- Sits on each end of a motor's stator tooth, carries the wire round it and keeps wire from iron.
- Datum: the tooth's end face, z = 0; x is the distance from the motor's axis.
- Tooth: 8 mm wide from x 26.2 to 38, tip 10.4 mm wide down to x 25.2. It has a 2 mm hole at x 38.8, and at some ends pegs 2.6 mm square and 0.2 high at x 28.5 and 34.5.
- Winding: 0.71 mm wire, built up 2.4 mm at the tip and 5.4 mm at the yoke.
- Insulating film on the tooth's flanks stands 2 mm past its end.
- A wiring board lies at z 10.6, with a 1.4 mm hole at x 38.9.
- The next teeth stand at 30° to either side; a rotor turns inside radius 24.7.
- Winding pull, then potting; class F heat, 155 °C.
- 480,000 a year.

The former must stay stiff under wire pull and stand 155 °C, in a piece with 1 mm walls. Glass-filled PPS does both and moulds well. The mould parts at the face that lies on the tooth, and both end walls have draft away from it.

The bridge is as wide as the tooth, 8 mm, and 3 mm high. Its top edges are rounded by 1 mm for the wire. That leaves 2 mm of flat side, just what the film covers.

The end walls follow the coil: 6 mm high at the tip, where it reaches about 5.4, and 8.8 mm at the yoke, where it reaches 8.4. On the outer wall a 1.8 mm standoff carries the board at 10.6 mm, and a 1.2 mm post locates it.

Below, a 1.9 mm peg enters the tooth's hole. Two recesses 4 mm wide and 0.4 deep clear the sheet's pegs, so one former fits both ends.

CAD program (CadQuery, mm):

```python
"""Coil former."""

import cadquery as cq

DRAFT = 1
LOCK_H = 0.2
TOOTH_LOCKS = [(28.5, 0), (34.5, 0)]
TOOTH_W = 8
TIP_X = 26.2
YOKE_X = 38
PEG_X = 38.8
PEG_D = 1.9
PEG_L = 2
BRIDGE_H, BRIDGE_R = 3, 1
INNER_WALL, OUTER_WALL, STANDOFF = (1, 10, 6), (1.8, 16.6, 8.8), (1.4, 2.4, 1.8)  # former: thick, wide, high
POST_X, POST_D, POST_L = YOKE_X + OUTER_WALL[0] / 2, 1.2, 1.5
LOCK_ROOM_D = 4

former = (
    cq.Workplane("XY", origin=(TIP_X - 0.5, 0, 0))
    .box(YOKE_X - TIP_X + 1, TOOTH_W, BRIDGE_H, centered=(False, True, False))
    .edges("|X and >Z")
    .fillet(BRIDGE_R)
)

for x, (thick, wide, high) in ((TIP_X - INNER_WALL[0] / 2, INNER_WALL), (YOKE_X + OUTER_WALL[0] / 2, OUTER_WALL)):
    wall = (
        cq.Workplane("XY", origin=(x, 0, 0))
        .rect(thick, wide)
        .extrude(high, taper=DRAFT)
        .edges("|X and >Z")
        .fillet(2)
    )
    former = former.union(wall)

standoff = (
    cq.Workplane("XY", origin=(POST_X, 0, OUTER_WALL[2]))
    .rect(*STANDOFF[:2])
    .extrude(STANDOFF[2], taper=DRAFT)
)
post = cq.Solid.makeCone(POST_D / 2, POST_D / 2 - 0.1, POST_L, pnt=cq.Vector(POST_X, 0, OUTER_WALL[2] + STANDOFF[2]))
former = former.union(standoff).union(cq.Workplane(obj=post))

for x, y in TOOTH_LOCKS:
    lock_room = cq.Solid.makeCone(LOCK_ROOM_D / 2, LOCK_ROOM_D / 2 - 0.1, 2 * LOCK_H, pnt=cq.Vector(x, y, 0))
    former = former.cut(cq.Workplane(obj=lock_room))

peg = cq.Solid.makeCone(PEG_D / 2 - 0.05, PEG_D / 2, PEG_L, pnt=cq.Vector(PEG_X, 0, -PEG_L))
former = former.union(cq.Workplane(obj=peg))

result = former
```
